- Covers the motor and brake that stand out behind a lifting axis, and carries the moving end of a drag chain (allow 10 N).
- Datum: height from the motor shaft, sideways from the housing's centreline, depth back from the motor's flange face.
- Housing: 92 mm wide, back face at 29 mm. M3 threads in both sides at depth 19, 12 mm above and 22 below the shaft.
- Motor and brake end at depth 88. The brake is 56 mm across, centred 4 mm left.
- Plugs hang 36 mm below the shaft and must stay within reach.
- A top cap, 95 mm wide, closes the space 32 mm above the shaft.
- The chain runs behind, from depth 93.5.
- Chain bracket: two M3 screws through the rear, 13.3 mm below the shaft, 26 and 36 mm right.
- 600 a year.

Between the brake at 88 mm and the chain at 93.5 there is room for a thin wall only. A 1.5 mm sheet with its inside at 90 leaves 2 mm on each side, so I fold a U from DC01, laser-cut and powder-coated.

It is 95 mm wide outside and 92 inside, the housing's own width, so its long legs spring over the sides without play. The legs are 78 mm deep and lap the housing's sides by 15.5 mm, where four M3 screws hold them. Legs that deep, folded so close together, need a gooseneck punch on the brake.

Along the axis it is 63 mm long. The top cap closes its upper end with 0.5 mm to spare, and the lower end stays open for the plugs.

The rear wall is too thin to tap, so the bracket's holes are 4.2 mm for pressed-in M3 nuts. At 26 and 36 mm to the right these lie beside the round brake, not on it.

The part in CadQuery (millimetres):

```python
"""Z hood.

Origin: the outside of the rear wall (depth 91.5), on the housing's centreline and level with the motor shaft.
x points down, y to the right as seen from the front, z forward to the housing."""

import math
import cadquery as cq

CLEARANCE = 3.4  # M3, ISO 273, medium
CLINCH = 4.2  # M3, shank
SHEET = 1.5  # all folded pieces; also their inner bend radius
MOTOR_END = 32
COLUMN_TOP = 485
BEAM_H = 92
BEAM_PORT_Z = -19
HEAD_X = 90
Z_MOTOR_Z = 550
Z_HOOD_L, Z_HOOD_H, Z_HOOD_BACK = 64, 78, -90
Z_HOOD_X = Z_HOOD_L / 2 - MOTOR_END
Z_HOOD_SCREWS = [(x - Z_HOOD_X, BEAM_PORT_Z - Z_HOOD_BACK + SHEET) for x in (-12, 22)]
LINK = 20
CHAIN_START = -200
LOW_LINKS = 21
BEND_LINKS = 5
HIGH_LINKS = 5
CHAIN_R = LINK / 2 / math.sin(math.pi / 2 / BEND_LINKS)
BRACKET_X = CHAIN_START + LINK * (LOW_LINKS - HIGH_LINKS) - 4
BRACKET_Z = COLUMN_TOP + 2 * CHAIN_R
BRACKET_SCREWS = [(Z_MOTOR_Z - BRACKET_Z + 13 - Z_HOOD_X, BRACKET_X - HEAD_X - x) for x in (-10, 0)]

length = Z_HOOD_L - 1
width = BEAM_H + 2 * SHEET

# A sheet on z = 0, to its outside sizes, with both sides folded up square
inside = (
    cq.Workplane("XY", origin=(0, 0, SHEET))
    .box(length, width - 2 * SHEET, Z_HOOD_H, centered=(True, True, False))
    .edges("|X and <Z")
    .fillet(SHEET)
)
hood = (
    cq.Workplane("XY")
    .box(length, width, Z_HOOD_H, centered=(True, True, False))
    .edges("|X and <Z")
    .fillet(2 * SHEET)
    .cut(inside)
)

# Screw holes through both flanges
hood = hood.cut(
    cq.Workplane("XZ").pushPoints(Z_HOOD_SCREWS).circle(CLEARANCE / 2).extrude(width, both=True)
)

# Clinch holes for the chain bracket
hood = hood.cut(
    cq.Workplane("XY").pushPoints(BRACKET_SCREWS).circle(CLINCH / 2).extrude(SHEET)
)

result = hood
```
